A robot rig of up to 690 kg rests on four flat feet, one under each end of its two foot rails. Design the foot.

Datum: centre of the floor anchor, seen from above.
- An M12 anchor passes through rail and foot.
- The rail is 12 mm thick, its underside 12 mm above the floor. It has 9 mm holes at (32, 37) and (−36, −36) mm for fixing the foot from above.
- A 2 mm rubber sole is bonded underneath.
- Stay under the rail, whose edge runs through (52, 95), (52, 9), (−18, −57), (−78, −57) and (−188, 51).
- In a hard stop one foot may take the whole rig with its 20 kg load: 7.0 kN.
- It must come off, so that shims can go in on uneven floors.
- Two corners of the stand are mirror images of the other two.
- 160 a year, in studios and outdoors.

Rail and sole leave exactly 10 mm, so the foot is a 10 mm plate. S235 is enough, since the load is plain squeezing.

I follow the rail's outer edge about 5 mm inside it, which keeps the foot from catching. The result is 197 by 115 mm, about 175 cm², so 7.0 kN presses the floor with 0.40 MPa.

The anchor gets a 14 mm hole. The two fixing holes are tapped M8 right through; an M8×20 screw from above has 8 mm of thread in the plate, and no head stands out below.

With no countersinks and nothing on one face only, the same plate turned over fits the mirrored corners. One laser-cut part therefore serves all four. It is powder coated with its threads masked.

The model, in build123d:

```python
"""Floor pad. The origin is the middle of the stand, level with the plate's underside; the brief's datum, the anchor's centre, lies at (376, -499)."""

import math
from collections import namedtuple
from build123d import *

LEAD_IN = 0.5
PAD_EDGE = [(423, -436, 10), (423, -488, 15), (356, -551, 15), (300, -551, 15), (226, -478, 10), (226, -436, 10)]
PAD_T = 10
PAD_SCREWS = [(408, -462), (340, -535)]
ANCHOR_D, ANCHOR_AT = 14, [(376, -499)]  # holes for the studio's M12 floor anchors, which the drives' peak torque needs
CUT = Mode.SUBTRACT
ORIGIN, DRILL_POINT = [(0, 0)], 118
PITCH = {3: 0.5, 4: 0.7, 5: 0.8, 6: 1, 8: 1.25, 10: 1.5, 12: 1.75, 16: 2, 20: 2.5}
Holes = namedtuple("Holes", "kind plane spots d depth through above pitch lead", defaults=(False, 0, 0, LEAD_IN))


def level(z, way=1):
    """The plane at height z that looks up, or down."""
    return Plane((0, 0, z), x_dir=(1, 0, 0), z_dir=(0, 0, way))


def joined(turns, plane):
    """A face from corners and arcs (start, middle, end), with straight lines between them."""
    edges = []
    for turn, following in zip(turns, turns[1:] + turns[:1]):
        if len(turn) == 3:
            edges.append(Edge.make_three_point_arc(*turn))
        if (Vector(turn[-1]) - Vector(following[0])).length > 1e-6:
            edges.append(Edge.make_line(turn[-1], following[0]))
    face = Face(Wire(edges))
    return plane * (face if face.normal_at().Z > 0 else -face)


def outline(corners, plane=Plane.XY):
    """A sketch through corners (u, v) or (u, v, radius)."""
    turns = []
    for before, corner, after in zip([corners[-1], *corners], corners, [*corners[1:], corners[0]]):
        tip = Vector(corner[:2])
        if len(corner) == 2 or not corner[2]:
            turns.append([tip])
            continue
        a, b = (Vector(before[:2]) - tip).normalized(), (Vector(after[:2]) - tip).normalized()
        half, r = math.acos(a.dot(b)) / 2, corner[2]
        turns.append([tip + a * (r / math.tan(half)), tip + (a + b).normalized() * (r / math.sin(half) - r), tip + b * (r / math.tan(half))])
    return joined(turns, plane)


def rounds(d, z0, z1, plane=Plane.XY, spots=ORIGIN, mode=Mode.ADD):
    """Cylinders from z0 to z1 along the plane's normal."""
    with Locations(*[plane.location * Pos(u, v, (z0 + z1) / 2) for u, v in spots]):
        Cylinder(d / 2, abs(z1 - z0), mode=mode)


def tapped(plane, spots, d, depth, through=False, pitch=None):
    return Holes("tap", plane, spots, d, depth, through, 0, pitch or PITCH[d])


def pilot_hole(holes):
    """Diameter and depth of the hole that is drilled before a tap or reamer."""
    if holes.kind == "tap":
        return round(holes.d - holes.pitch + 0.01, 1), holes.depth + 2 * holes.pitch
    return round(holes.d, 1) - 0.15, holes.depth + holes.through


def drill(*patterns):
    """Cuts hole patterns into the piece that is being built, against each plane's normal."""
    for holes in patterns:
        r, depth, top = holes.d / 2, holes.depth, holes.above
        section = [(0, top), (r + holes.lead, top), (r, top - holes.lead)] if holes.kind == "seat" else [(0, top), (r, top)]
        section.append((r, -depth))
        if holes.kind == "tap" and not holes.through:
            d, deeper = pilot_hole(holes)
            section += [(d / 2, -depth), (d / 2, -deeper)]
            r, depth = d / 2, deeper
        pointed = holes.kind in ("drill", "tap", "ream") and not holes.through
        section.append((0, -depth - pointed * r / math.tan(math.radians(DRILL_POINT / 2))))
        tool = Solid.revolve(outline(section, Plane.XZ), 360, Axis.Z)
        add([holes.plane.location * Pos(u, v) * tool for u, v in holes.spots], mode=CUT)


PAD_HOLES = tapped(level(PAD_T), PAD_SCREWS, 8, PAD_T, True)
sketch = outline(PAD_EDGE)
thickness = PAD_T
holes = [(ANCHOR_D, ANCHOR_AT)]
windows = ()
patterns = [PAD_HOLES]

with BuildPart() as plate:
    extrude(sketch, thickness)
    for d, spots in holes:
        rounds(d, 0, thickness, spots=spots, mode=CUT)
    for window in windows:
        extrude(window, thickness, mode=CUT)
    drill(*patterns)

result = plate.part
```
